Design the front corner post of an outdoor dock that a drone lands on. Heights are from the ground.

- Below: a 4.76 mm foot plate, welded on.
- Top: a landing head rests on the post at 2,255. Its square sleeve, 73 mm inside and 160 long, slides over the post and is held by one M8 cross bolt at 2,175.
- Shelf and deck: each is bolted through the post with six M8 bolts, 18 mm either side of the centre line, at 171, 204 and 237 for the shelf and 1,551, 1,584 and 1,617 for the deck. All cross bolts are parallel.
- A 12 mm charging cable runs up inside. It enters at 1,490 through a grommet for a 20 mm hole in a 1.5 mm wall, on a face parallel to the bolts.

Worst loads are 1.8 kN down, 41 mm off the post's axis on the cable hole's side, and 630 N sideways at 2,380 in a skewed landing, nearly along the post's diagonal. We need 4,000 a year.

The sideways push governs. Above the deck's top bolts it has a lever of 763 mm, which makes 481 N m.

A 69.85 mm square tube with a 1.6 mm wall slides into the 73 mm sleeve with about 3 mm of play, which the cross bolt draws shut. Less its bolt holes, its section modulus is about 6,700 mm³ for a push along the bolts, and 8,700 mm³ for one across them. A diagonal push puts 340 N m on each, so the stress at a corner is about 51 + 39 = 90 MPa. The downward load adds about 5 MPa, and its offset makes 74 N m, which adds at most 11 MPa. Together that is about 106 MPa. S235 yields at 235 MPa, and it welds and coats well.

The tube is sawn to 2,250 mm, from the foot plate's top to the head. Thirteen 13 mm holes go through both walls in a jig; each takes a welded bush, so that the bolts can be tightened without crushing the tube. The single 20 mm cable hole goes through one wall only, and the 1.6 mm wall suits its grommet.

CAD program (build123d, mm):

```python
"""Front post."""

import math
from collections import namedtuple
from build123d import *

CUT = Mode.SUBTRACT
X, Y, Z = Vector(1, 0, 0), Vector(0, 1, 0), Vector(0, 0, 1)
SIDES = (-1, 1)
TAP_DRILL = {3: 2.5, 4: 3.3, 5: 4.2, 6: 5, 8: 6.8, 10: 8.5}
Bore = namedtuple("Bore", "at along d depth tap ream", defaults=(0, False))


def tan(degrees):
    return math.tan(math.radians(degrees))


def rect(width, height, radius=0, *at):
    with BuildSketch() as sketch:
        with Locations(*(at or [(0, 0)])):
            RectangleRounded(width, height, radius) if radius else Rectangle(width, height)
    return sketch.sketch


def outline(points, radius=0):
    area = sum(a[0] * b[1] - b[0] * a[1] for a, b in zip(points, [*points[1:], points[0]]))
    with BuildSketch() as sketch:
        Polygon(*(points if area > 0 else points[::-1]), align=None)
        if radius:
            fillet(sketch.vertices(), radius)
    return sketch.sketch


def pad(sketch, axis, start, end, draft=0, mode=Mode.ADD):
    """Extrudes a sketch along an axis, narrowing by the draft. Across X it lies in (y, z), across Y in (x, z)."""
    plane = {X: Plane.YZ.offset(start), Y: Plane.XZ.offset(-start), Z: Plane.XY.offset(start)}[axis]
    way = axis * (1 if end > start else -1)
    faces = [face if face.normal_at().dot(way) > 0 else -face for face in (plane * sketch).faces()]
    return extrude(faces, abs(end - start), dir=way, taper=draft, mode=mode)


def drill(holes):
    tools = []
    for hole in holes:
        r = (TAP_DRILL[hole.d] if hole.tap else hole.d) / 2
        thread = [(hole.d / 2, 0), (hole.d / 2, hole.tap), (r, hole.tap)] if hole.tap else [(r, 0)]
        tool = revolve(Plane.XZ * outline([(0, 0), *thread, (r, hole.depth), (0, hole.depth + r / tan(59))]), Axis.Z, mode=Mode.PRIVATE)
        tools.append(Plane(hole.at, z_dir=hole.along).location * tool)
    add(tools, mode=CUT)


def tube(width, height, wall, axis, start, end):
    pad(rect(width, height, 2 * wall), axis, start, end)
    pad(rect(width - 2 * wall, height - 2 * wall, wall), axis, start, end, mode=CUT)


def cross_hole(x, z, d, width, ream=False):
    return Bore((x, width / 2, z), -Y, d, width + 1, 0, ream)


GROMMET_HOLE = 20
POST = (69.85, 69.85, 1.6)
PLATE = 4.76
POST_TOP, SHELF_Z, DECK_Z = 2255, 252, 1632
POST_BOLTS = [(side * 18, -drop) for side in SIDES for drop in (15, 48, 81)]  # across the post, and under the shelf's or deck's top
SLEEVE_BOLT_Z, CABLE_EXIT_Z = 2175, 1490
ARM_PLATE_Z, ARM_PLATE_SCREW = 1845, 44
BUSH_HOLE = 13


def post_bolts(rear):
    plate = [(0, ARM_PLATE_Z + side * ARM_PLATE_SCREW) for side in SIDES if rear]
    return [*[(x, top + z) for top in (SHELF_Z, DECK_Z) for x, z in POST_BOLTS], (0, SLEEVE_BOLT_Z), *plate]


def post_holes(rear):
    bushes = [cross_hole(x, z, BUSH_HOLE, POST[1]) for x, z in post_bolts(rear)]
    return bushes + [Bore((POST[0] / 2, 0, CABLE_EXIT_Z), -X, GROMMET_HOLE, 5)]


rear = False

with BuildPart() as post:
    tube(*POST, Z, PLATE, POST_TOP)
    drill(post_holes(rear))

result = post.part
```
